- Holds a focusing knob endwise on its shaft. One at each end of the shaft: 3,000 a year.
- Datum: the floor of a recess in the knob's outer face, 7.2 mm across and 1 mm deep, round a 5 mm bore.
- The shaft ends 0.3 mm below that floor, with an M2.5 hole tapped 5 mm deep.
- It must press on the knob and never on the shaft, since one of the pair sets the shaft's end play.
- Another screw in the knob's hub carries the turning.
- Seen and touched by the user, so no sharp edges; the knob is bright brass.
- Fitted with a screwdriver.

The head is 7 mm across, so it drops into the 7.2 mm recess and bears on a ring 1 mm wide round the 5 mm bore. As the shaft ends 0.3 mm lower, the head's flat underside touches only the knob.

The M2.5 shank is 4 mm long. It reaches 3.7 mm into the shaft's 5 mm hole and cannot bottom. A relief groove under the head bridges the gap, so the thread does not hold the head off its seat.

The head fills the 1 mm recess and rises 1.2 mm above the knob as a low dome, with a slot 1 mm wide. The finger touches the edges of the slot, and the rim of the head, which stands 0.3 mm above the knob's face. Left as cut, both would be sharp, so they are rounded by about 0.2 mm. Brass suits the knob and the light axial load. It is turned from bar, slotted, rounded at those edges and lacquered.

The part in FreeCAD (millimetres):

```python
"""End screw."""

import FreeCAD as App
import Part
from FreeCAD import Vector
from math import atan2, copysign, cos, sin, sqrt, tan

EDGE = 0.3
M2_5 = (2.5, 0.45)
SLOT_W = 1
SLOT_DEPTH = 0.7
END_HEAD = (7, 1.2)
END_TIP = 4
END_SUNK = 1
CROWN_R = 6
ROUND = 0.2  # on the edges that the finger touches
SWING_R, LIP_RISE = 7, 0.02  # path of the slot's cutter, just clear of the dome


def relief(thread):
    """Width and depth of the groove in which a male thread ends."""
    return max(0.9, round(1.3 * thread[1], 1)), round(0.65 * thread[1], 2)


def spigot(thread, shoulder, tip):
    """Corners of a male thread from shoulder to tip: relief, thread, lead chamfer."""
    d, (width, depth), way = thread[0], relief(thread), copysign(1, tip - shoulder)
    start = shoulder + way * width
    return [(d - 2 * depth, shoulder), (d - 2 * depth, start), (d, start), (d, tip - way * depth), (d - 2 * depth, tip)]


d, height = END_HEAD[0], END_SUNK + END_HEAD[1]

# The flat top runs into the sloping rim through an arc of CROWN_R
slope = atan2(height - END_SUNK - EDGE, d / 4)
reach = CROWN_R * tan(slope / 2)
corners = [(d, END_SUNK + EDGE), (d, 0), *spigot(M2_5, 0, -END_TIP), (0, -END_TIP)]

crown_start = Vector(d / 4 - reach, 0, height)
crown_mid = crown_start + Vector(CROWN_R * sin(slope / 2), 0, CROWN_R * (cos(slope / 2) - 1))
crown_end = Vector(d / 4 + reach * cos(slope), 0, height - reach * sin(slope))
crown = Part.Arc(crown_start, crown_mid, crown_end).toShape()
outline = Part.makePolygon(
    [crown_end]
    + [Vector(diameter / 2, 0, z) for diameter, z in corners]
    + [Vector(0, 0, height), crown_start]
)
profile = Part.Face(Part.Wire([crown, *outline.Edges]))
screw = profile.revolve(Vector(0, 0, 0), Vector(0, 0, 1), 360)

rim_centre = Vector(0, 0, END_SUNK + EDGE)
rim = min(screw.Edges, key=lambda edge: edge.CenterOfMass.distanceToPoint(rim_centre))
screw = screw.makeFillet(ROUND, [rim])

# The slot's cutter flares to round both lips, and swings over the dome to follow its fall; the floor stays flat
side, lip = SLOT_W / 2, height + LIP_RISE
above_floor = Part.makeBox(d, d, 2 * SLOT_DEPTH, Vector(-d / 2, -d / 2, height - SLOT_DEPTH))

bulge = ROUND * (1 - sqrt(0.5))
right_lip = Part.Arc(
    Vector(side, 0, lip - ROUND),
    Vector(side + bulge, 0, lip - bulge),
    Vector(side + ROUND, 0, lip),
).toShape()
left_lip = Part.Arc(
    Vector(-side - ROUND, 0, lip),
    Vector(-side - bulge, 0, lip - bulge),
    Vector(-side, 0, lip - ROUND),
).toShape()
upper = Part.makePolygon([
    Vector(side + ROUND, 0, lip),
    Vector(d / 2, 0, lip),
    Vector(d / 2, 0, 2 * height),
    Vector(-d / 2, 0, 2 * height),
    Vector(-d / 2, 0, lip),
    Vector(-side - ROUND, 0, lip),
])
lower = Part.makePolygon([
    Vector(-side, 0, lip - ROUND),
    Vector(-side, 0, 0),
    Vector(side, 0, 0),
    Vector(side, 0, lip - ROUND),
])
cutter = Part.Face(Part.Wire([right_lip, *upper.Edges, left_lip, *lower.Edges]))
slot = cutter.revolve(Vector(0, 0, lip - SWING_R), Vector(1, 0, 0), 360).common(above_floor)

result = screw.cut(slot)
Part.show(result)
```
